Design the tube that carries a pool cleaner's jet from the pump duct to the nose.

Datum: a point on the jet's axis, 205 ahead of the cleaner's middle and 187 above the floor. The axis w points out, 42° upward; x is across, v up.
- Pump duct: 69.6 bore, horizontal, its axis meeting the jet's at w −79.2. The joint is a mitre with 4 mm foam, to be squeezed to 2.7.
- Flap: 67.6 across, 2 thick, on 2.6 mm pins 57 long at v 24, w −4.2. It swings outward and must seal when sucked shut.
- Outer bezel: bears down at w −2.8; two bosses end at x ±45.5, w −27, for 3.5 × 13 screws from behind.
- The nose's skin is 3 thick; its outside passes 213 ahead/161 high, 190/183 and 163/201 in the middle, and 156, 173 and 187 high at x ±60. Its hole, seen from above, is an ellipse 78 across and 65 long, centred 191.5 ahead, with a slot 100 × 15 across it for the bezel's bosses.

Flow 22 m³/h, 15 N of jet. No 12 mm finger probe may pass. Pool water, sun; 20,000 a year.

A round tube with two ears answers this in one ASA moulding, parted at the ears, with the bore drawn toward the mitre.

The end is cut at 21°, half the turn, and stops 2.7 mm short of the duct, which squeezes the foam by a third.

The flap lies on a lip at w −5.2. The opening's radius is 32.2 and the flap's 33.8, so 1.6 mm of lip seals it. The pins drop into grooves 3 mm wide that are open outward; the bezel shuts them, so no clip is needed.

Behind the flap stand five bars, 1.7 thick and 10.4 apart. The gaps are 8.7 between bars and 10.6 at the sides, so a 12 mm probe stops.

The ears take the screws. A pad at the end of each bears on the inside of the nose, so tightening clamps the skin between nozzle and bezel.

The model, in CadQuery:

```python
"""Front nozzle."""

from math import cos, dist, hypot, radians, sin

import cadquery as cq

WALL = 3
DRAFT = 1
SLIGHT = 0.6
CLEAR = 3.9
NOSE = 241
SEAM = 94
CROWN_STEP = 30
CROWN_Y = (238, 229, 213, 190, 163, 120, 60, 0)
CROWN_Z = (  # one row for each step outward from the middle
    (117, 138, 161, 183, 201, 218, 231, 235),
    (117, 138, 160, 180, 197, 214, 228, 233),
    (116, 137, 156, 173, 187, 204, 221, 226),
    (116, 135, 153, 168, 179, 193, 210, 216),
    (116, 134, 152, 166, 174, 183, 198, 204),
    (116, 134, 152, 165, 172, 178, 189, 193),
    (116, 134, 152, 165, 172, 176, 182, 184),
)
MOUTH_Y, MOUTH_Z, JET_ANGLE = 205, 187, 42
DUCT_R = 37
DUCT_BORE = 34.8
NOZZLE_SINK = 2.8
FLAP_SINK = 4.2
FLAP_HINGE = 24
FLAP_R = 33.8
FLAP_T = 2
FLAP_PIN = 2.6
GRILLE_BARS, GRILLE_PITCH, GRILLE_T, GRILLE_DEPTH = 5, 10.4, 1.7, 7  # behind the flap; no finger passes
GASKET_GAP = 2.7
BEZEL_SCREWS = [(x, 0) for x in (-45.5, 45.5)]
BEZEL_SCREW_SINK = 27
MOTOR_Z = 134
SIDES, FAR = (-1, 1), 400
JET = cq.Plane((0, -MOUTH_Y, MOUTH_Z), (1, 0, 0), (0, -cos(radians(JET_ANGLE)), sin(radians(JET_ANGLE))))


def turned(profile):
    """Revolves corners (radius, height) about z."""
    return cq.Workplane("XZ").polyline(profile).close().revolve(360, (0, 0, 0), (0, 1, 0))


def crown(inset=0.0):
    """The arched top from nose to tail, lofted across; inset gives a face that far under it."""
    rows = [*CROWN_Z[:0:-1], *CROWN_Z]
    arches = []
    for row in rows:
        half = [(NOSE + 0.2, SEAM - 16), (NOSE, SEAM), *zip(CROWN_Y, row)]
        arches.append([(-y, z) for y, z in half] + half[-2::-1])
    steps = [0.0]
    for a, b in zip(arches[2], arches[2][1:]):
        steps.append(steps[-1] + dist(a, b))
    sections = []
    for i, arch in enumerate(arches):
        left, right = max(i - 1, 0), min(i + 1, len(rows) - 1)
        curve = cq.Edge.makeSpline([cq.Vector(0, y, z) for y, z in arch], parameters=steps)
        points = []
        for k, (y, z) in enumerate(arch):
            along = curve.tangentAt(steps[k], mode="parameter")
            normal = cq.Vector(0, -along.z, along.y)
            slope = normal.z * (arches[right][k][1] - arches[left][k][1]) / ((right - left) * CROWN_STEP)
            point = cq.Vector((i - len(CROWN_Z) + 1) * CROWN_STEP, y, z)
            points.append(point - normal * (inset * hypot(1, slope)))
        sections.append(
            cq.Wire.assembleEdges(
                [cq.Edge.makeSpline(points, parameters=steps), cq.Edge.makeLine(points[-1], points[0])]
            )
        )
    return cq.Solid.makeLoft(sections)


def mitre(at, way):
    """The plane in which pump duct and nozzle meet, across the axis of either; its z points out of the piece."""
    half = radians(JET_ANGLE / 2)
    return cq.Plane((0, 0, at), (1, 0, 0), (0, sin(half), way * cos(half)))


NOZZLE_L = (MOUTH_Z - MOTOR_Z) / sin(radians(JET_ANGLE))
FLAP_SEAT = FLAP_SINK + FLAP_T / 2

ear, end, reach = -BEZEL_SCREW_SINK, -NOZZLE_L - 20, BEZEL_SCREWS[1][0] + 11
top, seat = -NOZZLE_SINK, -FLAP_SEAT

# they bear on the inside of the nose
pads = (
    cq.Workplane("XY", origin=(0, 0, ear))
    .pushPoints([(s * (reach - 1.4), 0) for s in SIDES])
    .rect(2.4, 9)
    .extrude(-ear, taper=SLIGHT)
    .intersect(cq.Workplane(obj=crown(WALL).moved(cq.Location(JET).inverse)))
)

grille = (
    cq.Workplane("XY", origin=(0, 0, seat - 0.2))
    .rarray(GRILLE_PITCH, 1, GRILLE_BARS, 1)
    .rect(GRILLE_T, 2 * DUCT_R)
    .extrude(-(GRILLE_DEPTH - 0.2), taper=DRAFT)
    .intersect(cq.Workplane("XY").circle(DUCT_BORE).extrude(ear))
)

ears = (
    cq.Workplane("XY", origin=(0, 0, ear))
    .placeSketch(cq.Sketch().rect(2 * reach, 13).vertices().fillet(1.5))
    .extrude(-WALL, taper=DRAFT)
)

bore = turned([(0, seat - 2), (DUCT_BORE - 1.3, seat - 2), (DUCT_BORE - 0.3, end), (0, end)])
flap_recess = cq.Workplane("XY").circle(FLAP_R + 0.7).extrude(seat)
opening = (
    cq.Workplane("XY")
    .circle(FLAP_R - 1.6)
    .extrude(seat - 3)
    .cut(cq.Workplane("XY").box(FAR, FAR, FAR, centered=(True, False, True)).translate((0, FLAP_HINGE - 4, 0)))
)
hinge_slot = (
    cq.Workplane("XY")
    .center(0, FLAP_HINGE)
    .rect(FAR, FLAP_PIN + 0.4)
    .extrude(-FLAP_SINK - FLAP_PIN / 2 - 0.1)
)
screw_holes = cq.Workplane("XY", origin=(0, 0, ear)).pushPoints(BEZEL_SCREWS).circle(CLEAR / 2).extrude(-WALL)
beyond_mitre = cq.Workplane(mitre(-NOZZLE_L, -1)).workplane(offset=-GASKET_GAP).rect(FAR, FAR).extrude(FAR / 2)

result = (
    turned([(0, top), (DUCT_R - 0.3, top), (DUCT_R, ear), (DUCT_R - 0.75, end), (0, end)])
    .union(ears)
    .union(pads)
    .cut(bore)
    .cut(flap_recess)
    .cut(opening)
    .union(grille)
    .cut(hinge_slot)
    .cut(screw_holes)
    .cut(beyond_mitre)
)
```
